Grease has to travel from a robot's gear pocket to the reducer further along the same shaft, without leaking into the hollow casting round them. Please design the pipe that leads it.

Each end enters a round aluminium socket, 80.2 mm wide and 7 mm deep, and the sockets' shoulders are 209 mm apart. The joints must be tight. Inside turns a 58 mm shaft, and over the last 21 mm at the reducer's end a 70 mm hub, both at up to 1,250 rpm. There is no pressure to speak of, only a light push along the axis. 200 a year are needed.

With so little load, a thin plain tube will do: 80 mm outside with a 3 mm wall. The 74 mm bore passes the 70 mm hub with 2 mm to spare all round. A 5 mm wall would touch it.

The outside leaves 0.1 mm a side in the sockets, a gap that retaining compound fills, so the bond also makes the seal. Stock 80 mm tube can't be used as delivered: its outside may be some tenths of a millimetre over or under, so that it jams in the sockets or leaves the compound too wide a gap. No thread, groove or flange is needed.

6061-T6 matches the sockets, so the joints do not work as the drive warms up. The pipe is made from 90 mm tube with a 10 mm wall, bored to 74 mm, turned outside to 80 mm +0/-0.05, faced square to 209 mm and deburred. It bears on both shoulders, which fixes the distance between its neighbours.

CAD program (build123d, mm):

```python
"""Gear case pipe."""

from typing import NamedTuple
from build123d import *

class Seat(NamedTuple):
    """A machined bore with a lead-in; without depth, a spot face."""
    face: Plane
    d: float
    depth: float = 0
    lead: float = 0.8


CENTRE = [(0, 0)]
STOCK = 3  # on cast faces that are machined
LID_X = 302
DISH_X = 506
DISC_THICKNESS = 9
PIPE_D = 80
PIPE_WALL = 3
PIPE_SUNK = 7
PIPE_X = LID_X + DISC_THICKNESS - PIPE_SUNK
PIPE_BORE = PIPE_D - 2 * PIPE_WALL
PIPE_LENGTH = DISH_X + PIPE_SUNK - PIPE_X


def chamfered(outline):
    """A turned outline as (radius, height) points, its chamfers cut."""
    points = [Vector(p[0] / 2, p[1]) for p in outline]
    out = []
    for k, (p, given) in enumerate(zip(points, outline)):
        beside = (points[k - 1], points[(k + 1) % len(points)])
        out += [p + (q - p).normalized() * given[2] for q in beside] if len(given) > 2 else [p]
    return [(p.X, p.Y) for p in out]


def polygon(points, on=Plane.XY):
    return on * Face(Wire.make_polygon(points))


def turn(outline, on=Plane.XY, mode=Mode.ADD, arc=360):
    """Revolves a turned outline about the normal of a face."""
    section = polygon(chamfered(outline), Plane(on.origin, x_dir=on.x_dir, z_dir=-on.y_dir))
    revolve(section, Axis(on.origin, on.z_dir), arc, mode=mode)


def cutter(feature):
    d, depth = feature.d, feature.depth
    if isinstance(feature, Seat):
        mouth = d + 2 * feature.lead
        wall = [(d, STOCK + 2), (d, 0)] if not depth else [(mouth + 1, 0.5), (d, -feature.lead), (d, -depth)] if feature.lead else [(d, 0.5), (d, -depth)]
    elif feature.kind == "tapped":
        core, drilled = d - feature.pitch, depth + 2 * feature.pitch
        wall = [(d, 0.5), (d, -depth), (core, -depth), (core, -drilled)] + [(0, -drilled - 0.3 * core)] * (core <= 25)
    elif feature.kind in ("blind", "way"):
        wall = [(d, 0.5), (d, -depth), (0, -depth - (0.3 if feature.kind == "way" else 0.29) * d)]
    else:
        wall = [(d, 0.5), (d, -depth - 0.5 * (feature.kind != "flat"))]
    with BuildPart() as tool:
        turn([(0, wall[0][1]), *wall] + [(0, wall[-1][1])] * bool(wall[-1][0]))
    return tool.part


def machine(*features):
    """Cuts seats and holes."""
    tools = [(feature, cutter(feature)) for feature in features]
    add([feature.face.location * Pos(x, y) * tool for feature, tool in tools for x, y in getattr(feature, "spots", CENTRE)], mode=Mode.SUBTRACT)


def turned(outline, *features):
    with BuildPart() as piece:
        turn(outline)
        if features:
            machine(*features)
    return piece.part


bore = PIPE_BORE
d = PIPE_D
length = PIPE_LENGTH

result = turned([(bore, 0), (d, 0), (d, length), (bore, length)])
```
